Two rotors of a 7-inch quadcopter turn anticlockwise seen from above, and each needs a propeller that gives 20 N at about 21,400 rpm from 0.29 N m. It sits on a 13 mm seat and is clamped by a flanged M5 nut, 6.2 mm high, on a stud that stands 15 mm above the seat. The nearest rotor, with a propeller of the same size, is 185.5 mm away, and the craft's body begins 95 mm from the axis. Blades hit grass and twigs and should survive it. The need is 1,000 a year, and the maker's moulds fill tough plastics only from 1 mm of thickness up.

Surviving twigs points to polycarbonate, and the twisted blades to injection moulding. At 178 mm across the tips pass the next propeller by about 7.5 mm and the body by about 6.

Three blades share the thrust. Over the outer half their angle falls towards the tip for a pitch of about 102 mm: at 52 mm radius the section drops 4.5 mm over 14.4.

At full speed a 1.9 g blade with its centre of mass at 40 mm pulls with about 380 N. The 26 mm² near its root bear 15 MPa, and bending adds to that. So the hub is solid round its bore, and the blade flares into it, 4.6 mm thick at its innermost section. The hub is 7 mm high, which leaves the nut its full thread on the stud.

Outwards the blade thins to 1.2 mm, near the mould's limit, and its trailing edge tapers to 0.3 over the last millimetre. The tips are heavier than the air needs. Hub and bore have a slight draft.

The model, in CadQuery:

```python
"""Propeller CCW. The hub is solid, since it takes the blades' pull."""

import math
import cadquery as cq

PROP_D = 178
BLADES = 3
HUB_D, HUB_H = 13.2, 7
HUB_BORE = 5.1
HUB_DRAFT = 0.1
BLADE = [  # radius, leading edge y and z, trailing edge y and z, thickness; the first rows flare into the hub
    (2.6, 5.8, 5.0, -5.6, 1.6, 4.6),
    (7, 6.0, 5.8, -5.2, 1.2, 3.4),
    (13, 7.6, 6.6, -5.4, 0.8, 2.6),
    (20, 9.8, 7.4, -5.1, 0.5, 2.3),
    (30, 11.6, 7.6, -4.1, 0.6, 1.95),
    (41, 12.6, 7.2, -2.8, 1.1, 1.7),
    (52, 12.7, 6.4, -1.7, 1.9, 1.5),
    (63, 11.9, 5.7, -1.0, 2.4, 1.35),
    (73, 10.3, 5.1, -0.6, 2.7, 1.25),
    (81, 8.2, 4.5, -0.5, 2.8, 1.2),
    (86, 6.0, 4.1, -0.5, 2.9, 1.2),
    (PROP_D / 2 - 0.1, 2.8, 3.5, -0.5, 2.9, 1.2),
]
CAMBER = 0.04
TRAILING_T = 0.3
EDGE_L = 1  # length of the nose's round and of the tail's taper
BLADE_WALL = 1.1


def camber_point(row, s):
    """y, z of a blade section's mean line; s runs from 0 at the leading edge to 1 at the trailing edge."""
    _, y0, z0, y1, z1, _ = row
    return y0 + (y1 - y0) * s, z0 + (z1 - z0) * s + 4 * CAMBER * (y0 - y1) * s * (1 - s)


def aerofoil(row):
    """A round nose, a back that is thickest at a third of the chord, and a tail that tapers to a fine edge."""
    chord = row[1] - row[3]

    def at(s, half):
        y, z = camber_point(row, s)
        return y, z + half
    points = []
    for k in range(-8, 9):
        s = (k / 8) ** 2
        nose = math.sqrt(1 - max(0, 1 - s * chord / EDGE_L) ** 2)
        points.append(at(s * (1 - EDGE_L / chord), math.copysign(BLADE_WALL / 2 * nose + (row[5] - BLADE_WALL) * 1.3 * math.sqrt(s) * (1 - s), k)))
    return (
        cq.Workplane("YZ", origin=(row[0], 0, 0))
        .spline(points, parameters=list(range(len(points))))
        .lineTo(*at(1, TRAILING_T / 2))
        .lineTo(*at(1, -TRAILING_T / 2))
        .close()
        .val()
    )


blade = cq.Workplane(obj=cq.Solid.makeLoft([aerofoil(row) for row in BLADE]))
bore = cq.Workplane(obj=cq.Solid.makeCone(HUB_BORE / 2, HUB_BORE / 2 + HUB_DRAFT, HUB_H))

propeller = cq.Workplane(obj=cq.Solid.makeCone(HUB_D / 2, HUB_D / 2 - HUB_DRAFT, HUB_H))
for i in range(BLADES):
    propeller = propeller.union(blade.rotate((0, 0, 0), (0, 0, 1), i * 360 / BLADES))

result = propeller.cut(bore)
```
